Between a robot's deck and its turning torso we want a fixed surround that hides the waist drive and a loop of cable. Datum is the centre of the surround on the deck's top face.

Its floor must cover the deck's openings, which run from 145 mm behind to 149 mm ahead and 110 mm to each side. The cable loop reaches 152 mm ahead. A screw head begins 161 mm ahead, and a push-button 155 mm to the left. The torso turns 75 mm above the deck.

Four 9 mm spigots pass through on a 118 mm square, centred 28 mm ahead; they carry the torso's load past this part. Two M5 screws hold it 140 mm behind, at 105 mm to each side. A 15 mm cable bundle with a grommet for a 20 mm hole comes up 12 mm behind and 90 mm to the right. Five yearly, for humid air.

This part carries no torso load, so thin sheet will do: 5052 aluminium, 1.5 mm, which folds without cracking and needs no paint in damp air. One blank becomes a tray with four upright walls. There is no weld and no tool of its own.

At 316 mm long, its front wall is 156.5 mm ahead inside and 158 mm outside. That fits between the cable loop at 152 and the screw head at 161. The width of 250 mm covers the openings and leaves 30 mm to the push-button. Walls 60 mm high hide most of the waist and stay 15 mm below the torso.

The spigots get 9.3 mm holes, so they pass without touching. Neighbouring walls stop 0.7 mm apart at the corners. The rim and corners are within visitors' reach, so they are brushed smooth.

The model, in build123d:

```python
"""Plinth."""

from build123d import *

M3, M4, M5, M6, M8 = 3, 4, 5, 6, 8
CLEAR = {M3: 3.4, M4: 4.5, M5: 5.5, M6: 6.6, M8: 9}
WAIST_X, WAIST_GRID = 28, 118
SPACER_SPIGOT = 9
WAIST_PILLARS = [(WAIST_X + x * WAIST_GRID / 2, y * WAIST_GRID / 2) for x in (-1, 1) for y in (-1, 1)]
REAR_PILLARS = [(-140, -105), (-140, 105)]
TRUNK_HOLE = 20
PLINTH, PLINTH_H, PLINTH_T = (316, 250), 60, 1.5
TRUNK_HOLE_AT = (-12, -90)
DOWN = (0, 0, -1)
AHEAD = (1, 0, 0)


def holes(d, points):
    """Round holes in the open sketch."""
    with Locations(*points):
        Circle(d / 2, mode=Mode.SUBTRACT)


def inset(corners, gaps):
    """An anticlockwise outline with each edge moved in by its own gap."""
    lines = []
    for a, b, gap in zip(corners, corners[1:] + corners[:1], gaps):
        along = (Vector(b) - Vector(a)).normalized()
        lines.append((Vector(a) + Vector(-along.Y, along.X) * gap, along))
    return [p + u * ((q - p).cross(v).Z / u.cross(v).Z) for (p, u), (q, v) in zip(lines[-1:] + lines, lines)]


def flange(base, a, b, angle, t, outline, bridge=None):
    """Bends a leg off the edge a-b of a sheet whose outer face is base; the inner radius is t. outline: (along, out) from a. bridge: the length that is left of a slit fold."""
    along = (base.from_local_coords(Vector(b)) - base.from_local_coords(Vector(a))).normalized()
    hinge = Plane(base.from_local_coords(Vector(a)), along, -base.z_dir).location * Pos(0, 0, 2 * t)
    start, end = outline[0][0], outline[1][0]
    with BuildSketch(Plane(hinge * Rot(90, 0, 0)), mode=Mode.PRIVATE) as section:
        with Locations(((start + end) / 2, -1.5 * t)):
            Rectangle(bridge or end - start, t)
    revolve(section.sketch, Axis(hinge.position, along), angle)
    leg = Plane(hinge * Rot(angle, 0, 0) * Pos(0, 0, -2 * t))
    with BuildSketch(leg, mode=Mode.PRIVATE) as flat:
        Polygon(*outline, align=None)
    extrude(flat.sketch, t, dir=leg.z_dir)


UNDERSIDE = Plane((0, 0, 0), AHEAD, DOWN)

corners = inset([(x * PLINTH[0] / 2, y * PLINTH[1] / 2) for x, y in ((-1, -1), (1, -1), (1, 1), (-1, 1))], [2 * PLINTH_T] * 4)
wall = PLINTH_H - 2 * PLINTH_T
with BuildPart() as plinth:
    with BuildSketch():
        Polygon(*corners, align=None)
        holes(CLEAR[M5], REAR_PILLARS)
        holes(SPACER_SPIGOT + 0.3, WAIST_PILLARS)
        holes(TRUNK_HOLE, [TRUNK_HOLE_AT])
    extrude(amount=PLINTH_T)
    for a, b in zip(corners, corners[1:] + corners[:1]):
        long = (b - a).length
        flange(UNDERSIDE, a, b, 90, PLINTH_T, [(1.5, 0), (long - 1.5, 0), (long + 1, 2.5), (long + 1, wall), (-1, wall), (-1, 2.5)])

result = plinth.part
```
